This short shaft carries an outer wheel of a sewer crawler and takes its drive from a gear inside the sealed hull. Distances are from the crawler's middle plane, outward.

- Gear: 10 mm bore with a 3 mm keyway, from 30.2 to 36.2 mm. It must not slide inward.
- Two ball bearings, 12 mm bore, 5 mm wide, starting at 36.2 and 43.2 mm.
- Pressure seal for a 14 mm shaft, from 48.8 to 52.8 mm; 1 bar, sewage with grit outside.
- Wheel: a plate from 54 to 58 mm with a 9 mm square hole, held by one central M6 bolt and changed by hand.
- Torque: up to 4.5 N m if one wheel jams. Speed: 80 rpm.
- 1200 a year.

Grit under the seal would soon groove a soft shaft. The axle is therefore 420 stainless, which can be hardened, and the 14 mm land is induction-hardened and ground. A short cone leads the seal onto it.

The diameters step up outward, 10, 12 and 14 mm, so gear and bearings all slide on from inside. The 14 mm shoulder stops the outer bearing. A circlip in a 9.6 mm groove holds the gear against the inner bearing.

A 6 mm key drives the axle. At 4.5 N m its flat sides, 3 mm long and 1.2 mm high in the gear, see 250 MPa, but only in a jam.

The outer end is milled to an 8.95 mm square, so the wheel drops on in any of four positions. It ends at 57.6 mm, 0.4 mm inside the wheel plate, so the bolt clamps the wheel and not the axle. The M6 thread is 14 mm deep.

The part in build123d (millimetres):

```python
"""Stub axle."""

import math
from build123d import *

GEAR_Y = 30.2
AXLE_BEARING = (12, 21, 5)
BEARING_YS = (36.2, 43.2)
SEAL = (14, 22, 4)
CARTRIDGE_END = 53
GEAR_SEAT = 10
KEY_W = 3
SHORT_KEY = 6
KEY_SUNK = 1.8
AXLE_SQUARE = 9
HUB_WEB = 54
HUB_OUT = 58


def sin(a):
    return math.sin(math.radians(a))


def tan(a):
    return math.tan(math.radians(a))


HIGH = (Align.CENTER, Align.CENTER, Align.MAX)
CUT = Mode.SUBTRACT
UP = (0, 0, 1)
PLAY = 0.05  # running clearance, off the shaft


def path(points, closed=False):
    """Edges through the points. (point, r) rounds that corner; [point] is a point on an arc between its neighbours."""
    spots = [Vector(*p[0]) if isinstance(p[0], (tuple, Vector)) else Vector(*p) for p in points]
    stations = []
    for k, (p, at) in enumerate(zip(points, spots)):
        if isinstance(p, list):
            stations.append((at, True))
        elif isinstance(p, tuple) and isinstance(p[0], (tuple, Vector)) and p[1]:
            back, on = (spots[k - 1] - at).normalized(), (spots[(k + 1) % len(spots)] - at).normalized()
            half = back.get_angle(on) / 2
            stations += [(at + back * (p[1] / tan(half)), False), (at + (back + on).normalized() * (p[1] / sin(half) - p[1]), True), (at + on * (p[1] / tan(half)), False)]
        else:
            stations.append((at, False))
    stations += stations[:1] * closed
    edges = []
    for k, (at, on_arc) in enumerate(stations[1:], 1):
        if on_arc:
            edges.append(Edge.make_three_point_arc(stations[k - 1][0], at, stations[k + 1][0]))
        elif not stations[k - 1][1] and (at - stations[k - 1][0]).length > 1e-6:
            edges.append(Edge.make_line(stations[k - 1][0], at))
    return edges


def outline(points, plane=Plane.XY):
    """A face through (x, y) points; (x, y, r) is a rounded corner, [x, y] a point on an arc."""
    face = Face(Wire(path([[tuple(p)] if isinstance(p, list) else (p[:2], p[2]) if len(p) > 2 else p for p in points], closed=True)))
    return plane * (face if face.normal_at().Z > 0 else -face)


def rectangle(x0, x1, y0, y1, r=0, plane=Plane.XY):
    return outline([(x0, y0, r), (x1, y0, r), (x1, y1, r), (x0, y1, r)], plane)


def turned(*points, mode=Mode.ADD):
    """Revolves a half section of (radius, z) points about z."""
    revolve(outline(points, Plane.XZ), Axis.Z, mode=mode)


def stepped(*steps, bore=0, edge=0.4, mode=Mode.ADD):
    """A round body of (diameter, from, to) steps along z, with a lead-in at both ends."""
    points = [p for d, z0, z1 in steps for p in ((d / 2, z0), (d / 2, z1))]
    (r0, z0), (r1, z1) = points[0], points[-1]
    ends = ([(r0 - edge, z0), (r0, z0 + edge)], [(r1, z1 - edge), (r1 - edge, z1)]) if edge else (points[:1], points[-1:])
    turned((bore / 2, z0), *ends[0], *points[1:-1], *ends[1], (bore / 2, z1), mode=mode)


def holes(spots, facing, d, depth, mode=CUT):
    """Holes from the spots inward, in a face that looks along `facing`."""
    with Locations(*[Plane(at, z_dir=facing) for at in spots]):
        Cylinder(d / 2, depth, align=HIGH, mode=mode)


def keyway_in_shaft(d, z0, z1):
    with BuildSketch(Plane.YZ.offset(d / 2 - KEY_SUNK)) as slot:
        with Locations((0, (z0 + z1) / 2)):
            SlotOverall(z1 - z0, KEY_W, rotation=90)
    extrude(slot.sketch, KEY_SUNK, mode=CUT)


def square_end(flats, z0, z1):
    """Four flats on a shaft's end."""
    extrude(rectangle(-flats, flats, -flats, flats, 0, Plane.XY.offset(z0)) - rectangle(-flats / 2, flats / 2, -flats / 2, flats / 2, 0, Plane.XY.offset(z0)), z1 - z0, UP, mode=CUT)


clip = GEAR_Y
key = SHORT_KEY
inner_end = [(GEAR_SEAT - 0.02, GEAR_Y - 1.8, GEAR_Y - 1.1)]

collar, end = BEARING_YS[1] + AXLE_BEARING[2], HUB_OUT - 0.4
with BuildPart() as shaft:
    stepped(*inner_end, (9.6, clip - 1.1, clip), (GEAR_SEAT - 0.02, clip, BEARING_YS[0] + 0.2), (AXLE_BEARING[0], BEARING_YS[0] + 0.2, collar),
            (SEAL[0], collar, CARTRIDGE_END - 0.1), (SEAL[0] - 1, HUB_WEB, HUB_WEB), (11.5, HUB_WEB, end), edge=0.3)
    square_end(AXLE_SQUARE - PLAY, HUB_WEB, end)
    keyway_in_shaft(GEAR_SEAT, BEARING_YS[0] - key - 0.3, BEARING_YS[0])
    holes([(0, 0, end)], UP, 6, 14)

result = shaft.part
```
